Please design the cover over the shoulder joint of a floor-mounted industrial arm. Take the joint axis as datum, with "up" along the arm. The arm's milled outer face has a round pocket of 292 mm diameter on the axis. The face reaches 183 mm from the axis around the bottom, and ends in a straight edge about 158 mm above it.

A wiring harness 21 mm thick comes out on the axis, turns towards a point 51° forward of "up", and enters the arm 120 to 215 mm out. Its loop rises 6 mm above the face and must be held there, as the joint moves all day. The cover takes knocks and welding spatter but no working load. Fitters remove it to reach the harness. We need 400 a year.

The cover has to bridge a 292 mm pocket, take knocks and anchor a moving harness, so I use flat 6 mm S235, laser-cut, drilled in a jig and painted. Steel shrugs off spatter, and 6 mm gives an M6 thread six turns, enough to screw a harness clip straight into the plate.

The lower edge is an arc of 170 mm radius, which laps the pocket by 24 mm. The top is cut straight at 158 mm, level with the end of the arm's face. Six M6 screws sit on a 318 mm circle, 13 mm outside the pocket's edge.

The harness loop stands as high as the plate is thick, so a closed slot 42 mm wide runs from the axis towards the harness's entry. I turn the bolt circle so that the slot passes midway between two screws. The clip's thread lies beside the slot, 85 mm out.

The model, in CadQuery:

```python
"""Shoulder cover."""

import cadquery as cq

CLEARANCE = {6: 6.6}  # ISO 273
HOSE_WAY = 141  # the way the hose leaves
HUB_COVER_R = 170
HUB_COVER_SHEET = 6
HOSE_SLOT = 42
SEAM = 160  # so far from the axis the flat face over its hub ends, straight across the arm
HUB_CLIP_SPOT = (85, HOSE_SLOT / 2 + 6.5)

# A hub's cover as seen from outside, with its slot along x.
blank = (
    cq.Workplane("XY")
    .moveTo(HUB_COVER_R, 0)
    .threePointArc((0, HUB_COVER_R), (-HUB_COVER_R, 0))
    .lineTo(-HUB_COVER_R, 2 - SEAM)
    .lineTo(116, 2 - SEAM)
    .lineTo(HUB_COVER_R, -40)
    .close()
    .extrude(HUB_COVER_SHEET)
    .edges(cq.selectors.NearestToPointSelector((HUB_COVER_R, -40, HUB_COVER_SHEET / 2)))
    .fillet(100)
    .edges("|Z")
    .edges("<Y")
    .fillet(10)
    .rotate((0, 0, 0), (0, 0, 1), HOSE_WAY)
)

result = (
    blank.faces(">Z")
    .workplane(origin=(0, 0, 0))
    .polarArray(318 / 2, 90, 360, 6)
    .hole(CLEARANCE[6])
    .pushPoints([(60, 0)])
    .slot2D(120 + HOSE_SLOT, HOSE_SLOT)
    .cutThruAll()
    .pushPoints([HUB_CLIP_SPOT])
    .hole(6)  # tapped M6 right through the sheet
)
```
